When tooling of 2 kg follows a cylinder's rod back at 200 mm/s, this part stops it. It rides on the piston's tail. Datum is the rear face of a ring magnet, 6 mm inside and 8 mm outside, on which it rests.

The tail has a neck 4 mm across that ends 0.9 mm behind the datum, then a head 4.8 mm across that ends at 1.4 mm. The flat floor of the end cover must meet the part at 2.0 mm, inside a dish 7.7 mm across. The head may not touch that floor during the blow.

The part also has to press the magnet, and a ring ahead of it, firmly home. Air at 1.5 bar must reach the whole piston at once when it starts from this stop. -20 to 80 °C; greasy; 20,000 a year; the mould opens straight.

The part is a spring for a 0.04 J blow and a clip for the magnet at once. Firm TPU, 92 Shore A, does both. It is injection moulded, and the mould's halves meet at the top of the lip.

It is a ring 7 mm across and 2 mm long, which leaves 0.35 mm all round in the dish for it to bulge. The first 1 mm is a lip with a 4 mm hole. It stretches over the 4.8 mm head and snaps onto the neck. There the room is only 0.9 mm, so the lip stays squeezed by 0.1 mm and pushes the magnet home.

Behind the lip a 5.2 mm recess takes the head, which ends 0.6 mm below the landing face. I expect the blow to squash the ring by about 0.4 mm, which leaves 0.2 mm; this is to be tested.

Four notches, 1 mm wide and 0.3 mm deep, let air in under the landing face. Without them the area inside the ring would get no pressure at the start.

The model, in build123d:

```python
"""Rear cushion. The face on the magnet at z = 0; its lip is drawn free, thicker than its groove."""

from build123d import *

BREAK = 0.15  # broken edges
NOTCHES, NOTCH_W, NOTCH_DEPTH = 4, 1, 0.3  # they let the air across the stop face
BUMPER_D = 7
BUMPER_L = 2
BUMPER_RECESS_D = 5.2
BUMPER_LIP_T = 1
NECK_D = 4
UP = (Align.CENTER, Align.CENTER, Align.MIN)
DOWN = (Align.CENTER, Align.CENTER, Align.MAX)


def circle_at(part, z, d):
    """The round edge of that diameter at that height."""
    return part.edges().filter_by(GeomType.CIRCLE).filter_by(lambda e: abs(e.arc_center.Z - z) < 1e-4 and abs(2 * e.radius - d) < 1e-4)


with BuildPart() as cushion:
    Cylinder(BUMPER_D / 2, BUMPER_L, align=UP)
    with Locations((0, 0, BUMPER_L)):
        CounterBoreHole(NECK_D / 2, BUMPER_RECESS_D / 2, BUMPER_L - BUMPER_LIP_T)
    chamfer(circle_at(cushion, 0, NECK_D), BREAK)
    with Locations((0, 0, BUMPER_L)), PolarLocations(BUMPER_D / 2, NOTCHES, start_angle=180 / NOTCHES):
        Box(BUMPER_D / 2, NOTCH_W, NOTCH_DEPTH, align=DOWN, mode=Mode.SUBTRACT)

result = cushion.part
```
